This is the middle gear of a small three-stage drive, used for wheels and brushes of a cleaning robot. There are four in each robot, so 12,000 a year.

It turns freely on a fixed 3 mm steel pin. Heights count from the case floor, z 0.
- Driving pinion: 13 teeth, module 0.8, 20°, shift +0.3, 22.8 mm away, z 6 to 13.8. Below it, on the same pin, is a wheel of 30.8 mm diameter, z 2 to 6.
- Driven gear: 52 teeth, module 0.8, shift -0.3, 26 mm away, z 0.7 to 7.7. Its hub above is 13.5 mm across.
- A 7 mm boss of the cover ends at z 13.4, round the pin.

The driven gear delivers up to 1.5 N m and turns at up to 150 rpm. The case is greased and closed.

The centre distances give the teeth: 2 × 26 / 0.8 - 52 = 13 for the small end and 2 × 22.8 / 0.8 - 13 = 44 for the large one. I mould both in one piece of acetal, which runs well on a steel pin.

The small end is the loaded one. 1.5 N m at 20.8 mm is 72 N on a tooth. Over 7 mm of shared width, with a form factor of 0.3, that is 72 / (7 × 0.8 × 0.3) = 43 MPa, acceptable as a peak. That factor needs rounded tooth roots, so those of the small end have a radius of 0.3 mm, which stays clear of the driven gear's tips. With sharp corners the root would be only 1.3 mm thick, the factor would fall to 0.24 and the stress would rise to 72 / (7 × 0.8 × 0.24) = 54 MPa, at a notch, which is too much for acetal. A shift of +0.3 keeps 13 teeth from being undercut, and the large end takes -0.3.

The 44-tooth wheel lies from z 8.2 to 13.2, above the driven gear, and passes its hub by 1 mm. A recess thins its web to 2.5 mm for even cooling. The gate sits on a small post in that recess, clear of the cover's boss. The gear has 0.5 mm of end play.

The model, in CadQuery:

```python
"""Second gear."""

import math
import cadquery as cq

FINE = 0.6  # draft of tall walls, bores and pilots


def polar(r, angle, about=(0, 0)):
    return about[0] + r * math.cos(math.radians(angle)), about[1] + r * math.sin(math.radians(angle))


def lean(height, draft):
    return height * math.tan(math.radians(draft))


STAGES = ((0.6, 12, 50), (0.8, 13, 44), (0.8, 13, 52))
SHIFT, BACKLASH = 0.3, 0.12
ROOT_R = 0.3  # radius at the roots of the small end's teeth, which carry the load
CASE_DEPTH = 14
PIN_D = 3
SECOND_FACE = 13.2
THRUST_D = 7
GEAR_GATE = (7, 0)
GATE_POST_D = 2.6


def teeth(plane, module, count, shift=0, turn=0):
    """An involute gear's outline at 20 degrees, with a tooth at the angle turn."""
    pitch, pressure = module * count / 2, math.radians(20)
    base, root, tip = pitch * math.cos(pressure), pitch + module * (shift - 1.25), pitch + module * (shift + 1)
    involute = lambda a: math.tan(a) - a
    thick = module * (math.pi / 2 + 2 * shift * math.tan(pressure)) - BACKLASH / 2
    half = lambda r: math.degrees(thick / 2 / pitch + involute(pressure) - involute(math.acos(min(base / r, 1))))
    start = max(base, root)
    middle = (start + tip) / 2
    outline = plane.moveTo(*polar(start, turn - half(start)))
    for k in range(count):
        a, b = turn + k * 360 / count, turn + (k + 1) * 360 / count
        outline = (
            outline.threePointArc(polar(middle, a - half(middle)), polar(tip, a - half(tip)))
            .lineTo(*polar(tip, a + half(tip)))
            .threePointArc(polar(middle, a + half(middle)), polar(start, a + half(start)))
            .lineTo(*polar(root, a + half(root)))
            .lineTo(*polar(root, b - half(root)))
        )
        if k < count - 1:
            outline = outline.lineTo(*polar(start, b - half(start)))
    return outline.close()


def pinion_teeth(plane, stage, shift=SHIFT):
    return teeth(plane, stage[0], stage[1], shift, 180)


def wheel_teeth(plane, stage, shift=SHIFT):
    return teeth(plane, stage[0], stage[2], -shift, 180 / stage[2])


def turned(*points):
    """A profile of (radius, z) points, revolved about the Z axis."""
    return cq.Workplane("XZ").polyline(points).close().revolve(360, (0, 0, 0), (0, 1, 0))


def bore(d, land, ends):
    """A hole that is straight along its land, and opens by the draft from there to its ends."""
    r = d / 2
    return turned(
        (0, ends[0]),
        (r + lean(land[0] - ends[0], FINE), ends[0]),
        (r, land[0]),
        (r, land[1]),
        (r + lean(ends[1] - land[1], FINE), ends[1]),
        (0, ends[1]),
    )


def web_recess(body, stage, hub_d, face, floor):
    """Thins a wheel between its hub and its rim, and leaves the post that takes the gate."""
    rim_r, hub_r = (stage[0] * (stage[2] - 3) - 3.6) / 2, hub_d / 2
    depth = face - floor
    slope = lean(depth, 2)
    recess = turned((hub_r, face), (rim_r, face), (rim_r - slope, floor), (hub_r + slope, floor))
    post = cq.Solid.makeCone(GATE_POST_D / 2, GATE_POST_D / 2 - slope, depth, cq.Vector(*GEAR_GATE, floor))
    return body.cut(recess).union(cq.Workplane(obj=post))


root = STAGES[2][0] * (STAGES[2][1] / 2 + SHIFT - 1.25)
pinion = (
    pinion_teeth(cq.Workplane("XY", origin=(0, 0, 0.3)), STAGES[2])
    .extrude(8.2 - 0.3)
    .edges("|Z")
    .filter(lambda e: math.hypot(e.Center().x, e.Center().y) < root + 0.01)
    .fillet(ROOT_R)
)
wheel = wheel_teeth(cq.Workplane("XY", origin=(0, 0, 8.2)), STAGES[1]).extrude(SECOND_FACE - 8.2)

gear = web_recess(pinion.union(wheel), STAGES[1], THRUST_D, SECOND_FACE, 10.7)
result = gear.cut(bore(PIN_D + 0.12, (3, 11), (0, CASE_DEPTH)))
```
